Cover the far rear half of an injection drive. Lengths run rearward from the joint with the front hood; widths and heights are from the screw's axis.

Along the top lies a bar at height 306, with M6 threads 24 mm off the middle at lengths 65, 505 and 1,005. Below, the sled's side face is at width 330, from height −300 to −340, with M6 threads at height −320 and lengths 65, 305 and 545. Inside, a motor plate reaches width 419 between heights ±120. A servo motor needing cooling air runs back to length 940. The end plate slopes from length 1,105 at the top to 665 at the deck. A drying hopper stands outside from width 625; it is clear of this cover when the unit is drawn back. The cover must come off sideways for belt service. 60 a year.

One folded shell from ridge to sled needs no inner frame, because its creases stiffen it. It is 2 mm DC01, laser-cut, creased with a 10 mm inside radius and powder coated.

The section runs flat over the bar, slopes out to width 470, drops straight, then draws in to the sled. That leaves 155 mm to the hopper. Beside the motor plate it leaves 49 mm at the straight side, but only about 14.5 mm at the plate's lower corner, where the shell already draws in, and 10 mm at the plate's foot, which reaches width 320. The skirt goes 25 mm below the sled and hides its edge.

The rear edge is cut on a slope, from length 1,120 at the top to 595 at the skirt, so that it overhangs the end plate. At the front it stops 1 mm short of the joint.

Three groups of eight slots, each 188 × 8 mm, sit in the straight side next to the motor and open about 36,000 mm² for air. With the unit drawn back, three screws on top and three in the skirt release the shell sideways.

CAD program (build123d, mm):

```python
"""Far rear hood."""

import math
from build123d import *

XP, XM, YP, YM, ZP, ZM = (Vector(v) for v in ((1, 0, 0), (-1, 0, 0), (0, 1, 0), (0, -1, 0), (0, 0, 1), (0, 0, -1)))
CUT = Mode.SUBTRACT
CLEAR = {3: 3.4, 4: 4.5, 5: 5.5, 6: 6.6, 8: 9, 10: 11, 12: 13.5, 16: 17.5, 20: 22}  # ISO 273
SHEET, BEND, CREASE = 2, 2, 10  # covers: thickness, inside radius of folds and of the hoods' shallow creases


def grid(us, vs):
    return [(u, v) for u in us for v in vs]


def row(first, pitch, count):
    return [first + k * pitch for k in range(count)]


SLED_W = 660
HOOD_SEAM = 2095
SKIRT_Y = SLED_W / 2 + SHEET
REAR_HOOD = ((1, 308), (320, 308), (470, 150), (470, -70), (400, -182), (SKIRT_Y, -260), (SKIRT_Y, -365))
TAIL_X = (3215, 3215, 3160, 3084, 3045, 2870, 2690)
REAR_LOUVRES = (2500, 2720, 2940)
REAR_HOOD_BOLTS = (2160, 2600, 3100)
REAR_SKIRT_BOLTS = (2160, 2400, 2640)
SKIRT_Z = -320
CREST_Y = 24


def facing(at, way):
    return Plane(Vector(at), x_dir=YP if abs(way.X) > 0.5 else XP, z_dir=way)


def hull(plane, *eyes):
    """The outline of a band drawn round eyes (u, v, radius), which are listed anticlockwise."""
    ways = [math.atan2(b[1] - a[1], b[0] - a[0]) - math.acos((a[2] - b[2]) / math.dist(a[:2], b[:2])) for a, b in zip(eyes, [*eyes[1:], eyes[0]])]
    rim = lambda eye, t: (eye[0] + eye[2] * math.cos(t), eye[1] + eye[2] * math.sin(t))
    with BuildSketch(plane) as sketch:
        with BuildLine():
            for k, eye in enumerate(eyes):
                t0, t1 = ways[k - 1], ways[k - 1] + (ways[k] - ways[k - 1]) % math.tau
                ThreePointArc(rim(eye, t0), rim(eye, (t0 + t1) / 2), rim(eye, t1))
                Line(rim(eye, t1), rim(eyes[(k + 1) % len(eyes)], t1))
        make_face()
    return sketch.sketch


def pegs(points, way, d, length, mode=Mode.ADD, end=None):
    """Cylinders, or cones that end at another diameter, from the points along the way."""
    planes = [facing(p, way) for p in points]
    add([Solid.make_cylinder(d / 2, length, p) if end is None else Solid.make_cone(d / 2, end / 2, length, p) for p in planes], mode=mode)


def bend_section(plane, centre, a, b, t, radius=BEND):
    """The section of a bend about centre, from direction a to direction b."""
    mid = (a + b).normalized()
    with BuildSketch(plane) as sketch:
        with BuildLine():
            for r in (radius, radius + t):
                ThreePointArc(*(centre + v * r for v in (a, mid, b)))
            for v in (a, b):
                Line(centre + v * radius, centre + v * (radius + t))
        make_face()
    return sketch.sketch


def folded(plane, path, spans, trims=None, t=SHEET, r=BEND):
    """Sheet on the left of a path in the plane. spans: its limits along the plane's normal at each point of the path; trims: other limits for whole legs."""
    path, trims = [Vector(p) for p in path], trims or {}
    spans = spans if isinstance(spans, list) else [spans] * len(path)
    ways = [(b - a).normalized() for a, b in zip(path, path[1:])]
    lefts = [ZP.cross(w) for w in ways]
    turns = [0, *(math.atan2(a.cross(b).Z, a.dot(b)) for a, b in zip(ways, ways[1:])), 0]
    backs = [(r + t * (turn > 0)) * math.tan(abs(turn) / 2) for turn in turns]
    world = lambda p, w=0: plane.from_local_coords((p.X, p.Y, w))
    for k, (way, left) in enumerate(zip(ways, lefts)):
        a, b = path[k] + way * backs[k], path[k + 1] - way * backs[k + 1]
        first, last = trims.get(k, spans[k]), trims.get(k, spans[k + 1])
        leg = Face(Wire.make_polygon([world(a, first[0]), world(b, last[0]), world(b, last[1]), world(a, first[1])]))
        extrude(leg, t, dir=world(left) - plane.origin)
        if abs(turns[k + 1]) > 1e-6:
            after, side = trims.get(k + 1, spans[k + 1]), math.copysign(1, turns[k + 1])
            w0, w1 = max(last[0], after[0]), min(last[1], after[1])
            centre = b + left * (r + t if side > 0 else -r)
            extrude(bend_section(plane.offset(w0), centre, left * -side, lefts[k + 1] * -side, t, r), w1 - w0, dir=plane.z_dir)


def hood_half(section, ends, side, top_bolts, skirt_bolts):
    """ends: where the shell begins and ends at each crease, in the machine's x."""
    folded(Plane.YZ, [(side * y, z) for y, z in section][::-side], [(a - HOOD_SEAM, b - HOOD_SEAM) for a, b in ends][::-side], r=CREASE)
    pegs([(x - HOOD_SEAM, side * CREST_Y, section[0][1]) for x in top_bolts], ZM, CLEAR[6], SHEET, CUT)
    pegs([(x - HOOD_SEAM, side * SKIRT_Y, SKIRT_Z) for x in skirt_bolts], YM * side, CLEAR[6], SHEET, CUT)


def louvres(section, xs):
    """Air for the motors, on the far side"""
    plane = Plane.XZ.offset(-section[2][0])
    extrude([hull(plane, (x - HOOD_SEAM - 90, z, 4), (x - HOOD_SEAM + 90, z, 4)).face() for x, z in grid(xs, row(-45, 24, 8))], SHEET, dir=YM, mode=CUT)


side = 1

with BuildPart() as hood:
    hood_half(REAR_HOOD, [(HOOD_SEAM + 1, x) for x in TAIL_X], side, REAR_HOOD_BOLTS, REAR_SKIRT_BOLTS)
    if side > 0:
        louvres(REAR_HOOD, REAR_LOUVRES)

result = hood.part
```
